This part closes the driven end of a linear stage and carries its motor. Positions are across from the centreline and up from the mounting face, in mm. The base's end offers M10 threads at (±71, 20) and 5 mm dowels at (±94, 32.5). Side covers have M4 threads at (±120.7, 57), the top cover at (±109.5, 94). The body behind is 251 wide and 104 high. The motor is 70 square, centred at (0, 44.5), with a 60 pilot 5.5 long and four M5 screws on a 75 circle; it should add little length. Two rubber bumpers with M8 studs 10 long sit inside at (±55, 68) and together push outward with 5.9 kN in a crash. Grease nipples behind (±84, 63.2) must be reachable from outside. Strip clamps need M3 threads in both sides, 5.5 from the base, heights 62.5 and 92.5, and a lower clamp needs them at 15.5 and 45.5. The frame's M5 earth screw goes into either side, 14.5 from the base and 14.5 up. Toe clamps grip the base's lower edges and its T-slots open downward at ±87.5; the cap must leave room for both. Dry factory; 400 a year.

The crash sizes this cap. Bumpers push at 68 mm height and the M10 screws hold at 20, so the bending moment at the screws is 5.9 kN x 48 mm = 283 N m. Beside the motor pocket and the two screw bores, 125 mm of the 25 mm plate is left. Its section modulus is 13,000 mm³, which gives 22 MPa.

Plate of 6061-T6 is milled, since 400 a year does not pay for a casting die and the motor's seat needs machining anyway.

A pocket 73 mm wide sinks the motor 18 mm into the cap and leaves a 7 mm floor. That floor holds the 60 mm register and the M5 threads. One dowel gets a hole and the other a slot, so the spacing of the pair need not be exact.

M12 threaded holes open the way to the grease nipples, each with a recess for a plug. The outer face leans back 8 degrees above 28.5 mm. There is also an M5 purge port.

The part in CadQuery (millimetres):

```python
"""Motor cap."""

import math
import cadquery as cq

PITCH = {2.5: 0.45, 3: 0.5, 4: 0.7, 5: 0.8, 6: 1, 8: 1.25, 10: 1.5, 12: 1.75}  # ISO metric coarse
CLEARANCE = {2.5: 2.9, 3: 3.4, 4: 4.5, 5: 5.5, 6: 6.6, 10: 11}
COUNTERBORE = {3: 6, 4: 8, 6: 11}
LEAD_IN = 0.5
DOWEL_FREE = (5.03, 7, 8)
HALF = 125  # half the base's width, and the plane on which the strips lie
AXIS_Z = 44.5
T_SLOT_Y = 87.5
RAIL_Y = 84
RAIL_Z = 39.5
BLOCK_H = 28
GREASE_Z = RAIL_Z + BLOCK_H - 4.3
GROOVE_Z, GROOVE_W, GROOVE_DEEP = (22.6, 35.5, 48), 3, 0.8
SIDE_PORT = (120.7, 57)
COVER_PORT = (109.5, 94)
STRIP_Z = 77.5
CLAMP_X = 5.5
CLAMP_PITCH = 30
LOW_CLAMP_Z = 30.5
SMALL_TAP = (3, 8, 9.5)
CAP_T, CAP_Z = 25, (1, 104.5)
CAP_KINK_Z, CAP_LEAN = 28.5, 8
CAP_SHOULDER_Y, CAP_CORNER_Z, CAP_EDGE_R = 88, 96.5, 3
CAP_STEP = ((119, 7.5), (HALF, 9.5))
CAP_NOTCH = (15, 6.5)  # under each T-slot
CAP_CUTTER_R = 3.2  # inside corners of bands, notches and steps
CAP_BOLT, CAP_BOLT_SEAT, CAP_BOLT_BORE, CAP_BOLT_EDGE = (71, 20), 9, 26, 1
CAP_SCREW = (10, 30)
CAP_DOWEL, DOWEL_SLOT = (94, 32.5), 0.8  # one hole and one slot
COVER_SEAT, SIDE_SEAT, SIDE_RELIEF = 10.5, 15.5, 8.5
PLUG_RIM = 2
PLUG_SUNK = 2.6
PLUG_ROOM = 0.5
LIFT_THREAD = 12
PRY_D, PRY_DEEP = 4, 1.2  # a screwdriver gets under each plug's rim
PURGE_AT, PURGE_SEAT, PURGE_D, PURGE_THREAD, PURGE_DEEP = (-106, 32), 24, 11, 5, 10
EARTH_AT = (-14.5, 14.5)
EARTH_TAP = (5, 9, 11.5)
POCKET_HALF, POCKET_TOP, POCKET_R = 36.5, 84, 4
POCKET_FLOOR = 7
BUMPER_AT = (55, 68)
BUMPER_TAP = (8, 12, 14)
MOTOR_PCD = 75
PILOT_D = 60
MOTOR_SCREW = (5, 16)
SIDES = (-1, 1)


def tan(degrees):
    return math.tan(math.radians(degrees))


def polar(radius, degrees):
    return radius * math.cos(math.radians(degrees)), radius * math.sin(math.radians(degrees))


MOTOR_HOLES = [polar(MOTOR_PCD / 2, a) for a in (45, 135, 225, 315)]
CLAMP_HOLES_Z = [z + a * CLAMP_PITCH / 2 for z in (STRIP_Z, LOW_CLAMP_Z) for a in SIDES]
GREASE_PORTS = [(-RAIL_Y, GREASE_Z), (RAIL_Y, GREASE_Z)]  # for a push-on nozzle of 8 at most, and for lifting eyes


def pair(point):
    """A point and its twin across the stage."""
    return [(-point[0], point[1]), point]


def across(x):
    """A workplane across the cap at that x."""
    return cq.Workplane("YZ", origin=(x, 0, 0))


def sink(part, face, points, d, depth):
    """Flat-bottomed holes; a negative depth goes against the face's normal."""
    return part.copyWorkplane(face).pushPoints(points).circle(d / 2).cutBlind(depth)


def core(d):
    """The drill for a tapped or reamed hole."""
    return round(d - PITCH[d], 2) if d in PITCH else round(d - 0.2, 1)


def blind(part, face, points, hole, way=-1):
    """Tapped or reamed holes, given as diameter, depth and drilled depth."""
    d, depth, drilled = hole
    part = sink(part, face, points, d, way * depth)
    return sink(part, face, points, core(d), way * drilled)


def seat(part, x, points, d, depth, edge=LEAD_IN):
    """Bores with a lead-in at their mouths."""
    part = sink(part, across(x), points, d, depth)
    for y, z in points:
        part = part.cut(cq.Solid.makeCone(d / 2 + edge, d / 2, edge, cq.Vector(x, y, z), cq.Vector(1, 0, 0)))
    return part


def cap_face(z):
    """The x of a cap's outer face at that height; its joint face is x = 0."""
    return -CAP_T + max(z - CAP_KINK_Z, 0) * tan(CAP_LEAN)


def cap_blank():
    blank = (
        cq.Workplane("YZ")
        .polyline([
            (HALF, CAP_Z[0]), (HALF, CAP_CORNER_Z), (CAP_SHOULDER_Y, CAP_Z[1]),
            (-CAP_SHOULDER_Y, CAP_Z[1]), (-HALF, CAP_CORNER_Z), (-HALF, CAP_Z[0]),
        ])
        .close()
        .extrude(-CAP_T)
    )
    blank = blank.edges("|X").edges(">>Z[-2]").fillet(CAP_EDGE_R + 0.5)
    blank = blank.edges("|X").edges(">Z").fillet(20)
    top = CAP_Z[1] + 10
    slope = (
        cq.Workplane("XZ")
        .polyline([
            (-CAP_T - 10 * tan(CAP_LEAN), CAP_KINK_Z - 10),
            (cap_face(top), top),
            (-CAP_T - 10, top),
        ])
        .close()
        .extrude(HALF + 10, both=True)
    )
    return (
        blank.cut(slope)
        .edges()
        .filter(lambda e: e.BoundingBox().xmax < -1 and not (abs(e.Center().z - CAP_KINK_Z) < 0.01))
        .fillet(CAP_EDGE_R)
    )


def cap_reliefs():
    """What is cut from a cap's rim: steps for toe clamps, notches at the T-slots, and a sunk band between the side covers' lower grooves."""
    (step_y, step_z), (_, rim_z) = CAP_STEP
    step = (
        cq.Workplane("YZ")
        .polyline([(step_y, -10), (HALF + 12, -10), (HALF + 12, rim_z + 4), (step_y, step_z)])
        .close()
        .extrude(-CAP_T)
        .edges("|X").edges("<Y").edges(">Z")
        .fillet(CAP_CUTTER_R)
    )
    notch = (
        cq.Workplane("YZ")
        .moveTo(T_SLOT_Y, CAP_NOTCH[1] - 8)
        .rect(CAP_NOTCH[0], 16)
        .extrude(-CAP_T)
        .edges("|X")
        .fillet(CAP_CUTTER_R)
    )
    band = (
        cq.Workplane("YZ")
        .moveTo(HALF - GROOVE_DEEP + 6, sum(GROOVE_Z[:2]) / 2)
        .rect(12, GROOVE_Z[1] - GROOVE_Z[0] + GROOVE_W)
        .extrude(-CAP_T)
        .edges("|X")
        .fillet(CAP_CUTTER_R)
    )
    return step, notch, band


def plug_recess(port, hole):
    """Diameter and depth of the recess for a plug's head, and the place of the notch under its rim."""
    head = hole + 2 * PLUG_RIM
    return head + PLUG_ROOM, CAP_T + cap_face(port[1]) + PLUG_SUNK, (port[0], port[1] - head / 2 - PRY_D / 4)


def end_cap(ports):
    """All but the motor's seat and the purge port; ports are places, each with its bore."""
    joint, front = across(0), across(-CAP_T)
    cap = cap_blank()
    for relief in cap_reliefs():
        cap = cap.cut(relief).cut(relief.mirror("XZ"))
    cap = cap.cut(
        across(-SIDE_SEAT)
        .pushPoints(pair((SIDE_PORT[0] + 6, SIDE_PORT[1])))
        .slot2D(12 + SIDE_RELIEF, SIDE_RELIEF)
        .extrude(-CAP_T)
    )
    cap = sink(cap, front, pair(CAP_BOLT), CLEARANCE[CAP_SCREW[0]], CAP_T)
    cap = seat(cap, -CAP_T, pair(CAP_BOLT), CAP_BOLT_BORE, CAP_T - CAP_BOLT_SEAT, CAP_BOLT_EDGE)
    cap = sink(cap, front, pair(COVER_PORT), COUNTERBORE[4], CAP_T - COVER_SEAT)
    cap = sink(cap, front, pair(COVER_PORT) + pair(SIDE_PORT), CLEARANCE[4], CAP_T)
    for port, hole in ports:
        recess, deep, notch = plug_recess(port, hole)
        cap = sink(cap, front, [port], hole, CAP_T)
        cap = sink(cap, front, [port], recess, deep)
        cap = sink(cap, front, [notch], PRY_D, deep + PRY_DEEP)
    cap = blind(cap, joint, [pair(CAP_DOWEL)[0]], DOWEL_FREE)
    cap = cap.cut(
        across(0)
        .pushPoints([CAP_DOWEL])
        .slot2D(DOWEL_SLOT + DOWEL_FREE[0], DOWEL_FREE[0])
        .extrude(-DOWEL_FREE[1])
    )
    cap = blind(cap, joint, pair(BUMPER_AT), BUMPER_TAP)
    for a in SIDES:
        side = cq.Workplane("XZ", origin=(0, a * HALF, 0))
        cap = blind(cap, side, [(-CLAMP_X, z) for z in CLAMP_HOLES_Z], SMALL_TAP, a)
        cap = blind(cap, side, [EARTH_AT], EARTH_TAP, a)
    return cap


motor_pocket = (
    across(-POCKET_FLOOR)
    .moveTo(0, (POCKET_TOP - 10) / 2)
    .rect(2 * POCKET_HALF, POCKET_TOP + 10)
    .extrude(-CAP_T)
    .edges("|X").edges(">Z")
    .fillet(POCKET_R)
)

cap = end_cap([(p, LIFT_THREAD) for p in GREASE_PORTS]).cut(motor_pocket)
cap = seat(cap, -POCKET_FLOOR, [(0, AXIS_Z)], PILOT_D, POCKET_FLOOR)
cap = sink(cap, across(-POCKET_FLOOR), [(y, AXIS_Z + z) for y, z in MOTOR_HOLES], MOTOR_SCREW[0], POCKET_FLOOR)
cap = sink(cap, across(-CAP_T), [PURGE_AT], PURGE_D + 1, CAP_T - PURGE_SEAT)
cap = sink(cap, across(-CAP_T), [PURGE_AT], PURGE_THREAD - PITCH[PURGE_THREAD], CAP_T)
cap = sink(cap, across(-CAP_T), [PURGE_AT], PURGE_THREAD, PURGE_DEEP)

result = cap
```
